Background: the rear door of a robot's electrical cabinet must shut dust-tight along its lock side and top. Fans blow air in, and it leaves at the hinge side, which stays open. This part is the fixed face that carries the seal.

Depths are measured inward from the door's outer face; x runs across, z up.

- Lock-side wall at x 186; hinge-side wall at x -178.1, to be kept free for 25 mm
- Cabinet floor at z 578; roof's underside at z 1,230
- The door's flange ends at depth 15; its outer edges lie 3 from wall and roof
- Self-adhesive foam strip, 8 wide and 5 thick, squeezed by 30%
- The lock's cam turns behind this part, with its front at depth 21
- 120 a year, in a painted steel cabinet

Foam squeezed by 30% is 3.5 mm thick, so the seal's face has to lie at 15 + 3.5 = 18.5 mm. The cam passes at 21. That leaves 2.5 mm for the part, and 1.9 mm sheet fits with 0.6 to spare.

A flat strip is enough. It is 10 mm wide, which gives the 8 mm foam a millimetre on each side. The door's flange then lands within the foam's width on both legs.

Upright and top are one L-shaped piece, 652 mm high and 339 long. Two strips would leave a joint under the foam just at the corner, where dust gets in most easily. The inner corner has a radius of 3. The top leg stops 25 mm short of the hinge-side wall, which leaves the air its way out.

It is laser-cut from DC01, like the cabinet, then stitched into the opening. Between the stitches dust could pass round the foam, so the seam along wall and roof is filled from the front with paintable seam sealer and wiped flush. Then the part is coated with the cabinet.

CAD program (CadQuery, mm):

```python
"""Rear rebate. Here x runs across, y up, and z outward from the door's outer face: the brief's heights are y, and its depths are -z."""

import cadquery as cq

T19 = 1.9
T3 = 3.04
CABINET_X = 186
CENTRE_X = -180
CENTRE_TOP = 1233
TABLE_GATE = 575
REBATE_W = 10
REBATE_DEPTH = 18.5
REBATE_END = 25


def rear_rebate(inset, depth):
    """In the door's frame: from the floor along the cabinet's wall and the roof."""
    jamb, end, low, high, w = CABINET_X - inset, CENTRE_X + T19 + REBATE_END, TABLE_GATE + T3 + inset, CENTRE_TOP - T3 - inset, REBATE_W - 2 * inset
    return (
        cq.Workplane("XY", origin=(0, 0, -REBATE_DEPTH))
        .moveTo(jamb, low)
        .lineTo(jamb, high)
        .lineTo(end, high)
        .lineTo(end, high - w)
        .lineTo(jamb - w - 3, high - w)
        .tangentArcPoint((3, -3), relative=True)
        .lineTo(jamb - w, low)
        .close()
        .extrude(depth)
    )


result = rear_rebate(0, -T19)
```
